Please design the part that ties a small walking robot's two hip servos together at the front and carries the front of the battery deck.

Datum: the servos' front faces, midway between their shafts.

- Shafts are at x = ±31 mm. Each has a 13 mm boss, 1 mm high.
- Each case is 19 mm high and reaches from x = 2.5 to 40.5 mm on its side. It has M2 threads at x = ±5.5 and ±37.5, heights ±6.5 mm.
- A 20 mm horn turns on each shaft. Its rear face is 1.8 mm ahead of the datum.
- The deck's underside is 19.5 mm above the shafts. It has 2.0 mm pegs at x = ±26, 5.8 mm behind the datum, and countersunk M2 holes at x = ±34, 5 mm behind.

Either servo can react 0.73 N m about its shaft. Use is indoors. We need 1,000 a year.

The horns leave 1.8 mm in front of the servos. A 1.5 mm sheet fits there with 0.3 mm to spare, so I use 5052 aluminium, punched on a turret and bent once.

Holes of 13.4 mm drop over the 13 mm bosses and locate the plate. The servo threads nearest the shafts are 9.2 mm from them, under the horns, where no pan head fits and a 3.6 mm countersink would leave only 0.7 mm of sheet beside the boss hole. I therefore use only the four at x = ±5.5 mm. Each servo has two of them, 13 mm apart. Its boss has 0.2 mm of play all round in the plate, so I don't count on it: even if this plate took all the torque, each screw would carry 0.73 / 0.013 = 56 N. On the 2.07 mm² of an M2 thread that is 27 MPa, which a steel screw bears easily.

The top edge folds back into a flange under the deck. One peg enters a 2.3 mm round hole and the other a slot, so the pegs cannot bind. Two M2 threads have collars 0.8 mm high, because 1.5 mm of sheet alone is less than one screw diameter. Two windows of 10 x 16 mm save weight between the screws and the boss holes.

CAD program (CadQuery, mm):

```python
"""Hip plate. Ties the two hip servos together behind their horns. Its front is z = 0, and +z points backward."""

import cadquery as cq

SERVO_L, SERVO_W = 38, 19
NEAR, FAR = SERVO_W / 2, SERVO_L - SERVO_W / 2
SERVO_TOP = 17.5
HOLE_IN = 3
FAR_HOLES = [(FAR - HOLE_IN, side * (NEAR - HOLE_IN)) for side in (-1, 1)]
BOSS_HOLE_D = 13.4
M2 = 2
M2_CLEAR = 2.2
COLLAR_H = 0.8  # drawn out round each tapped hole in sheet
PEG_HOLE_D = 2.3
PEG_SLOT_L = 3.3
PEG_AT = 4.3
SHEET = 1.5
BEND_R = 1.5
BEND = SHEET + BEND_R
HIP_X = 31
SIDE_FLANGE = 7.5
HIP_PEG_X = 26
DECK_Z = 21
HIP_PLATE_SCREWS = [(x, -12.5) for x in (-34, 34)]
HIP_WINDOWS = [(-15.5, 2, 10, 16), (15.5, 2, 10, 16)]

HIP_FAR_HOLES = [(s * (HIP_X - x), y) for s in (-1, 1) for x, y in FAR_HOLES]

half, top = HIP_X + NEAR, DECK_Z - SHEET - BEND
back = top + BEND
screws = [(x, y + SERVO_TOP + SHEET - BEND) for x, y in HIP_PLATE_SCREWS]

# The bent sheet, with its free corners rounded
part = (
    cq.Workplane("YZ")
    .moveTo(-NEAR, 0)
    .lineTo(top, 0)
    .tangentArcPoint((back, BEND), relative=False)
    .lineTo(back, BEND + SIDE_FLANGE)
    .lineTo(back - SHEET, BEND + SIDE_FLANGE)
    .lineTo(back - SHEET, BEND)
    .tangentArcPoint((top, SHEET), relative=False)
    .lineTo(-NEAR, SHEET)
    .close()
    .extrude(half, both=True)
    .edges("(|Z and <Y) or (|Y and >Z)")
    .fillet(2)
)

# Holes and round-ended windows in the plate
holes = (
    cq.Workplane("XY")
    .pushPoints([(-HIP_X, 0), (HIP_X, 0)])
    .circle(BOSS_HOLE_D / 2)
    .pushPoints(HIP_FAR_HOLES)
    .circle(M2_CLEAR / 2)
    .extrude(SHEET)
)
part = part.cut(holes)
for x, y, length, width in HIP_WINDOWS:
    window = cq.Workplane("XY").center(x, y).slot2D(width, length, 90).extrude(SHEET)
    part = part.cut(window)

# Collared M2 holes in the flange, and the round hole and the slot for the next plate's pegs
flange = cq.Workplane("XZ", origin=(0, back, BEND))
collars = flange.workplane(offset=SHEET).pushPoints(screws).circle((M2 + SHEET) / 2).extrude(COLLAR_H)
threads = flange.pushPoints(screws).circle(M2 / 2).extrude(SHEET + COLLAR_H)
peg_hole = flange.pushPoints([(HIP_PEG_X, PEG_AT)]).circle(PEG_HOLE_D / 2).extrude(SHEET)
peg_slot = flange.pushPoints([(-HIP_PEG_X, PEG_AT)]).slot2D(PEG_SLOT_L, PEG_HOLE_D).extrude(SHEET)

result = part.union(collars).cut(threads).cut(peg_hole).cut(peg_slot)
```
